At the tail of a racing quadcopter, one part must carry the video antenna and a loose capacitor. Places count from the middle of the lower plate's top face, with z up and the tail toward +y.

1. It mounts on two knurled posts, 5 mm across, at (±10.25, 27), between plates at z 0 and z 15.
2. The upper plate is 2 mm thick. Its end has a V notch, from y 26 at the centre to y 30.2 at 7.2 mm to each side.
3. A 33 mm square board, turned 45 degrees about the datum, lies ahead of it.
4. The antenna's lead, up to 2 mm thick, comes from the board. The antenna is held at least 12 mm above the upper plate.
5. The capacitor is 6.3 x 11 mm, with its leads toward the board.
6. The craft may land on its back: 20 N on the top, from above or from the side.

We need 400 a year.

The load comes from landing upside down, so the antenna's support should fold and spring back. I make the whole part in moulded TPU. Its upright is a diamond fin, 7.2 mm wide at the base, with an open eye and struts about 1.4 mm thick. It rises through the plate's notch to 17 mm above the plate. Its recovery after a 20 N blow is to be tested.

The lead passes under an arch 2.6 mm wide and 7 mm high, then climbs between the fin's cheeks. A slot through the rear struts takes the antenna; its front end lies about 13 mm above the plate. But the slot is open at the rear and 0.6 mm wider than a 2 mm lead, so alone it doesn't grip the antenna. I therefore supply a 2.5 mm nylon cable tie with each mount. It passes through the eye, round the upper rear strut and behind the lead, and binds the lead against the slot's front end. This holds thinner leads too; a new antenna takes a new tie.

Two sleeves with 4.7 mm bores stretch over the posts and fill the gap between the plates, so no screws are needed. The wall between them is 5.5 mm thick, cored from below to 1.3 mm walls to limit sink marks. Only over the arch, at the fin's root, does a block of about 5 x 7 x 8 mm stay solid: a first moulding is to be cut open there to look for voids. On one side, a box holds the capacitor upright. Three ribs press 0.2 mm into it, and a notch lets its leads out toward the board.

The part in FreeCAD (millimetres):

```python
"""Antenna mount."""

import FreeCAD as App
import Part
from FreeCAD import Vector
from math import atan2, degrees, radians, sqrt, tan

post_x = 10.25
post_y = 27
post_d = 5
post_l = 15
core_draft = 0.5
sleeve_d = 7.2
sleeve_grip, bore_lead_in = 0.3, 0.2  # each bore stretches by sleeve_grip over the crests of its standoff's knurl
tail_y, tail_t = 24.5, 5.5  # front face and thickness of the wall between the sleeves
tail_wall, tail_pocket_x, tail_pocket_w = 1.3, 4.6, 4  # it is cored from below on each side of the fin
fin_w, fin_r, fin_eye_r = 7.2, 2.5, 1.5
fin_knee, fin_top, fin_rear = (29.2, 25), (39, 35.4), (50, 23)  # (y, z)
fin_eye = [(29.9, 23.8), (40.6, 12.8), (48.2, 23), (39, 33.3)]
fin_foot_y = 33
fin_slot_w, fin_slot_y = 2.6, 42  # the slot parts the two rear struts; a 2.5 mm cable tie binds the lead at its front end
antenna_y, antenna_z = 31.5, 7  # the antenna's lead passes under an arch in the wall and rises inside the fin
box_x, box_y, box_blend_r = (11.5, 21), (15.5, 25.5), 0.6
capacitor_d, box_floor = 6.3, 1.2  # pocket for a 6.3 x 11 capacitor
pocket_play, rib_r, rib_grip = 0.2, 0.6, 0.2  # three ribs stand rib_grip into the capacitor
lead_notch_w, lead_notch_h = 3.5, 2.5  # its leads leave toward the board
post_spots = [(-post_x, -post_y), (post_x, -post_y), (post_x, post_y), (-post_x, post_y)]

X, Y, Z = Vector(1, 0, 0), Vector(0, 1, 0), Vector(0, 0, 1)


def prism(points, way):
    return Part.Face(Part.makePolygon(points + points[:1])).extrude(way)


def slot(length, width):
    """A face with round ends, along y and centred on the origin."""
    r, h = width / 2, (length - width) / 2
    return Part.Face(Part.Wire([
        Part.LineSegment(Vector(r, -h, 0), Vector(r, h, 0)).toShape(),
        Part.Arc(Vector(r, h, 0), Vector(0, h + r, 0), Vector(-r, h, 0)).toShape(),
        Part.LineSegment(Vector(-r, h, 0), Vector(-r, -h, 0)).toShape(),
        Part.Arc(Vector(-r, -h, 0), Vector(0, -h - r, 0), Vector(r, -h, 0)).toShape(),
    ]))


def drafted(outline, height):
    """A solid that narrows upward by core_draft.

    The outline runs counterclockwise. Each side has its start, the way inward there,
    and the centre of its arc (None for a straight side). An inner corner is an arc of no radius.
    """
    foot, head, sides = [], [], []
    for (a, a_in, centre), (b, b_in, _) in zip(outline, outline[1:] + outline[:1]):
        a_top = a + a_in * (height * lean) + Z * height
        b_top = b + b_in * (height * lean) + Z * height
        if centre is None:
            foot.append(Part.makeLine(a, b))
            head.append(Part.makeLine(a_top, b_top))
            sides.append(Part.Face(Part.makePolygon([a, b, b_top, a_top, a])))
            continue
        start = atan2(a_top.y - centre.y, a_top.x - centre.x)
        end = atan2(b_top.y - centre.y, b_top.x - centre.x)
        turn = degrees(end - start) % 360
        if (centre - a).dot(a_in) < 1e-9:  # a hollow arc runs clockwise
            turn -= 360
        if (a - centre).Length > 1e-6:
            foot.append(Part.Vertex(a).revolve(centre, Z, turn))
        head.append(Part.Vertex(a_top).revolve(centre, Z, turn))
        sides.append(Part.makeLine(a, a_top).revolve(centre, Z, turn))
    ends = [Part.Face(Part.Wire(foot)), Part.Face(Part.Wire(head))]
    return Part.Solid(Part.Shell(sides + ends))


def sleeve_bore():
    """The room for a standoff, with a lead-in at each end."""
    r = (post_d - sleeve_grip) / 2
    points = [(0, 0), (r + bore_lead_in, 0), (r, 2 * bore_lead_in), (r, post_l - 2 * bore_lead_in),
              (r + bore_lead_in, post_l), (0, post_l)]
    points = [Vector(x, 0, z) for x, z in points]
    return Part.Face(Part.makePolygon(points + points[:1])).revolve(Vector(), Z, 360)


def fin_eye_room(length):
    eye = prism([Vector(-fin_w / 2, y, z) for y, z in fin_eye], X * length)
    return eye.makeFillet(fin_eye_r, [e for e in eye.Edges if e.BoundBox.XLength > 1])


def antenna_way():
    """Open from below: the arch through the wall, and the hollow between the fin's cheeks."""
    arch = slot(2 * antenna_z, fin_slot_w).rotated(Vector(), X, 90).translated(Y * tail_y)
    arch = arch.extrude(Y * (antenna_y + fin_slot_w - tail_y))
    hollow = slot(2 * (fin_rear[0] - antenna_y), fin_slot_w).translated(Y * fin_rear[0])
    return arch.fuse(hollow.extrude(Z * fin_rear[1])).removeSplitter()


def tail_pocket(x):
    r = tail_t / 2 - tail_wall
    h = tail_pocket_w / 2 - r
    y = tail_y + tail_t / 2
    return drafted([
        (Vector(x + h, y - r, 0), Y, Vector(x + h, y, 0)),
        (Vector(x + h, y + r, 0), -Y, None),
        (Vector(x - h, y + r, 0), -Y, Vector(x - h, y, 0)),
        (Vector(x - h, y - r, 0), Y, None),
    ], post_l - tail_wall)


box_at = (sum(box_x) / 2, sum(box_y) / 2)
lean = tan(radians(core_draft))

# carries the antenna, and is a spring under a craft that lands on its back
profile = [(fin_knee[0] - fin_knee[1] * lean, 0), (fin_foot_y, 0), fin_rear, fin_top, fin_knee]
fin = prism([Vector(-fin_w, y, z) for y, z in profile], X * (2 * fin_w))
fin = fin.makeFillet(fin_r, [e for e in fin.Edges if e.BoundBox.XLength > 1 and e.CenterOfMass.z > 1])
top_w = fin_w - 2 * fin_top[1] * lean
fin = fin.common(prism([Vector(-fin_w / 2, 0, 0), Vector(fin_w / 2, 0, 0),
                        Vector(top_w / 2, 0, fin_top[1]), Vector(-top_w / 2, 0, fin_top[1])], Y * fin_rear[0]))
fin = fin.cut(fin_eye_room(fin_w))
fin_slot = slot(2 * (fin_rear[0] - fin_slot_y), fin_slot_w).translated(Vector(0, fin_rear[0], fin_rear[1]))
fin = fin.cut(fin_slot.extrude(Z * (fin_top[1] - fin_rear[1])))

pocket_depth = post_l - box_floor
pocket = Part.makeCylinder(capacitor_d / 2 + pocket_play, pocket_depth, Vector(0, 0, -pocket_depth))
rib = Part.makeCylinder(rib_r, pocket_depth, Vector(capacitor_d / 2 - rib_grip + rib_r, 0, -pocket_depth))
for i in range(3):
    pocket = pocket.cut(rib.rotated(Vector(), Z, i * 120))
pocket = pocket.rotated(Vector(), Z, 90)
mouth, throat = capacitor_d / 2 + pocket_play + bore_lead_in, capacitor_d / 2 - rib_grip - bore_lead_in
lead_in = Part.makeCone(throat, mouth, mouth - throat, Vector(0, 0, throat - mouth))
lead_in = lead_in.rotated(Vector(), Z, -90)  # its seam falls in the notch
notch_l = box_y[1] - box_y[0]
notch = Part.makeBox(lead_notch_w, notch_l, lead_notch_h, Vector(-lead_notch_w / 2, -notch_l, -lead_notch_h))
pocket = pocket.fuse(lead_in).fuse(notch).removeSplitter()

# the sleeves, the wall between them, and the capacitor's box on the left side only
right, left = [Vector(x, y, 0) for x, y in post_spots[2:]]
sleeve_r = sleeve_d / 2
front_x = post_x - sqrt(sleeve_r ** 2 - (post_y - tail_y) ** 2)
back_x = post_x - sqrt(sleeve_r ** 2 - (tail_y + tail_t - post_y) ** 2)
front_right, front_left = Vector(front_x, tail_y, 0), Vector(-front_x, tail_y, 0)
back_right, back_left = Vector(back_x, tail_y + tail_t, 0), Vector(-back_x, tail_y + tail_t, 0)

# centres of the blends between the box and its sleeve
blend_reach = sleeve_r + box_blend_r
blend_x = box_x[0] - box_blend_r
blend_1 = Vector(blend_x, post_y - sqrt(blend_reach ** 2 - (blend_x - post_x) ** 2), 0)
blend_y = box_y[1] + box_blend_r
blend_2 = Vector(post_x + sqrt(blend_reach ** 2 - (blend_y - post_y) ** 2), blend_y, 0)
touch_1 = right + (blend_1 - right) * (sleeve_r / blend_reach)
touch_2 = right + (blend_2 - right) * (sleeve_r / blend_reach)

plan = [
    (front_left, Y, None),
    (front_right, Y, front_right),
    (front_right, (right - front_right) * (1 / sleeve_r), right),
    (touch_1, (right - touch_1) * (1 / sleeve_r), blend_1),
    (Vector(box_x[0], blend_1.y, 0), X, None),
    (Vector(box_x[0], box_y[0], 0), X + Y, None),
    (Vector(box_x[1], box_y[0], 0), Y - X, None),
    (Vector(box_x[1], box_y[1], 0), -X - Y, None),
    (Vector(blend_2.x, box_y[1], 0), -Y, blend_2),
    (touch_2, (right - touch_2) * (1 / sleeve_r), right),
    (back_right, (right - back_right) * (1 / sleeve_r), back_right),
    (back_right, -Y, None),
    (back_left, -Y, back_left),
    (back_left, (left - back_left) * (1 / sleeve_r), left),
    (front_left, (left - front_left) * (1 / sleeve_r), front_left),
]
mount = drafted(plan, post_l).fuse(fin)
mount = mount.cut(antenna_way())
for side in (1, -1):
    mount = mount.cut(tail_pocket(side * tail_pocket_x))
for spot in (right, left):
    mount = mount.cut(sleeve_bore().translated(spot))
mount = mount.cut(pocket.translated(Vector(*box_at, post_l)))

result = mount.removeSplitter()
Part.show(result)
```
